People work on a cable that is earthed by a hand-operated switch, so its handle must be lockable with a padlock, both in "open" and in "earthed". Each position needs one fixed eye: two a cell, 600 a year.

Measured from the cell's centre line (x) and front face (y), the handle is a flat lever, 6 thick, that swings in the plane x = 392 to 398. In either end position its 9 mm padlock hole comes to rest at y = 15. The eye belongs beside it, on the back of the front post's flange. That flange's rear face is at y = 3 and runs outward from x = 400; behind it the post is hollow as far as x = 444.

The handle must swing past freely. Somebody may pull on the locked handle with the full permitted 250 N, and the padlock passes that on to the eye. Indoor use, painted surroundings.

Handle and eye have to present two holes in line, close enough together for one shackle. The eye is a flat tab of 6 mm S235, 24 x 24, laser-cut, tumbled, welded by one edge to the flange and powder coated.

It stands at x = 400 to 406, so the handle passes with 2 to spare, and the shackle has only 6 + 2 + 6 = 14 to reach through. The hole is 9, like the handle's, and lies 12 from the welded edge, which brings it to y = 15. That leaves 7.5 of steel all round it. The two free corners are rounded to 6.

A pull of 250 N, 12 from the weld, gives 3 N m. On 6 x 24² / 6 = 576 mm³ that is 5 MPa, so the tab has ample reserve against rougher treatment.

The part in CadQuery (millimetres):

```python
"""Padlock eye.

The origin lies on the hole's axis, in the face toward the handle (the cell's x = 400, y = 15).
x runs to the welded edge, toward the cell's front; z runs outward, along the cell's x.
"""

import cadquery as cq

LEVER_T = 6
PADLOCK_HOLE = 9
PADLOCK_REACH = 12

result = (
    cq.Workplane("XY", origin=(-12, 0, 0))
    .box(12 + PADLOCK_REACH, 24, LEVER_T, centered=(False, True, False))
    .edges("|Z and <X")
    .fillet(6)
    .faces(">Z")
    .workplane(origin=(0, 0, 0))
    .hole(PADLOCK_HOLE)
)
```
